- Keeps rain and spray off a small gear motor and its encoder, on the side of a winch housing outdoors.
- Datum: the motor's output shaft, where it meets the housing's flat side face; x aft, y away from the housing, z up.
- Gearbox: x -15 to 31, y 0 to 22, z ±16.
- Motor can: 24.4 mm across, from x 31 to 74, lying along x with its axis at y 12.2, z 0.
- Housing face: x -31 to 29, from z -28 up to a roof line that falls from z 49 at the front to 19 aft. It offers two pilot holes for 2.9 mm tapping screws, at x -26, z -22 and x -25, z 38.
- Below the motor's aft end a 42 mm pipe runs along y, with its axis at x 89, z -32.
- The motor's lead leaves downward. The motor gives off up to 4 W for short spells.
- It must come off without disturbing the motor.
- Five a year.

Rain comes from above and the lead leaves below, so this is a box without a bottom. It lifts off upward once two screws are out. Condensation drains by the same opening. Warm air stays under the top, but a minute at 4 W is 240 J, which warms a motor of 160 g by about 4 °C, and that heat leaves through the walls.

At five a year it is printed in nylon powder. The walls are 2.5 mm, with at least 1 mm of room round the gearbox and can. The top edges have a 3 mm radius.

Against the housing it has a 3.5 mm flange that follows the housing's outline ahead of and above the gearbox. Both screws go through it, with 3.2 mm holes. Aft of the housing the motor can would be bare on its inner side, so the box has a wall of its own there.

The skirt ends at z -12, about level with the can's underside and 2 mm clear of the pipe. The lowest 4 mm of the gearbox stay uncovered, which I accept for a part that only sheds rain and spray.

CAD program (CadQuery, mm):

```python
"""Motor shroud. Keeps rain and spray off the winch motor and its encoder; it is open below.

The axes point as in the brief, but the brief's datum lies at (0, 26, 53) here.
"""

import cadquery as cq

TAP_CLEAR = 3.2
TAP_GRIP = 3.5
PEDESTAL_H = 25
HOOD_X, HOOD_W, HOOD_TOP = (-31, 29), 52, (102, 72)
COVER_SCREWS = [(-26, 31), (24, 31), (-25, 91)]
DRUM_Z = 53
GEARBOX = (46, 32, 22)
GEARBOX_NOSE = 15
CAN_D = 24.4
CAN_L = 43
SHROUD_WALL, SHROUD_GAP, SHROUD_Z, SHROUD_CORNER = 2.5, 1, 41, 3


def block(x, y, z):
    """A box between two values along each axis."""
    return cq.Workplane(origin=(x[0], y[0], z[0])).box(x[1] - x[0], y[1] - y[0], z[1] - z[0], centered=False)


HOOD_OUTLINE = [(HOOD_X[0], PEDESTAL_H), (HOOD_X[1], PEDESTAL_H), (HOOD_X[1], HOOD_TOP[1]), (HOOD_X[0], HOOD_TOP[0])]
SHROUD_SCREWS = COVER_SCREWS[::2]

face, wall = HOOD_W / 2, SHROUD_WALL
x = (-GEARBOX_NOSE - SHROUD_GAP, GEARBOX[0] - GEARBOX_NOSE + CAN_L + SHROUD_GAP)
y = (face - SHROUD_GAP, face + CAN_D + SHROUD_GAP)
top = DRUM_Z + GEARBOX[1] / 2 + SHROUD_GAP

hood_face = cq.Workplane("XZ", origin=(0, face, 0))
plate = hood_face.polyline(HOOD_OUTLINE).close().extrude(-TAP_GRIP)
screw_holes = hood_face.pushPoints(SHROUD_SCREWS).circle(TAP_CLEAR / 2).extrude(-TAP_GRIP)

result = (
    block((x[0] - wall, x[1] + wall), (y[0] - wall, y[1] + wall), (SHROUD_Z, top + wall))
    .faces(">Z")
    .edges()
    .fillet(SHROUD_CORNER)
    .cut(block((HOOD_X[0], HOOD_X[1] + SHROUD_GAP), (0, face), (0, HOOD_TOP[0])))
    .union(plate)
    .cut(block(x, y, (0, top)))
    .cut(screw_holes)
)
```
